The rack drive of a machining centre hangs on a plate that slides a few millimetres to set the tooth mesh. We need a small abutment for the screw that pushes this plate toward the rack.

It mounts under an iron casting, on a flat pad 92 long in x and 30 wide in y. Datum is the pad's middle. The sliding plate lies against the same level, is 19 thick, and its edge is at y −22. The push should meet the middle of that edge. Normally the plate is clamped after setting; if it slips, the gear teeth push back along y with 4.4 kN. The fitter works from the rear, from below. 30 a year.

To meet the edge of a 19 mm plate in its middle, the screw must run 9.5 under the pad. A 19.05 mm square bar puts its own middle exactly there, so I saw 64 mm of it and only drill.

An M8 thread goes through the block along y. It is 19 long, more than twice the diameter, and a locknut sits on the rear face where the fitter can reach it. Two 9 mm holes, 20 to each side, take M8 screws up into the casting.

If the plate slips, 4.4 kN bends the block between its screws: 4400 × 40 / 4 = 44 Nm. The section left beside the thread has 668 mm³, so the stress is 66 MPa, well within S235. The front face stands 12.5 from the plate's edge, which leaves room for adjustment. The block is blackened.

CAD program (CadQuery, mm):

```python
"""Jack block."""

import cadquery as cq

PLATE_19 = 19.05
CLEAR = {3: 3.4, 4: 4.5, 5: 5.5, 6: 6.6, 8: 9, 10: 11, 12: 13.5, 16: 17.5}  # ISO 273 medium
JACK_SCREW_XS = (-20, 20)


def make_jack_block():
    return (
        cq.Workplane("XY")
        .box(64, PLATE_19, PLATE_19, centered=(True, True, False))
        .translate((0, 0, -PLATE_19))
        .cut(
            cq.Workplane("XY")
            .pushPoints([(x, 0) for x in JACK_SCREW_XS])
            .circle(CLEAR[8] / 2)
            .extrude(-PLATE_19)
        )
        .cut(
            cq.Workplane("XZ", origin=(0, 0, -PLATE_19 / 2))
            .circle(8 / 2)
            .extrude(PLATE_19, both=True)
        )
    )


result = make_jack_block()
```
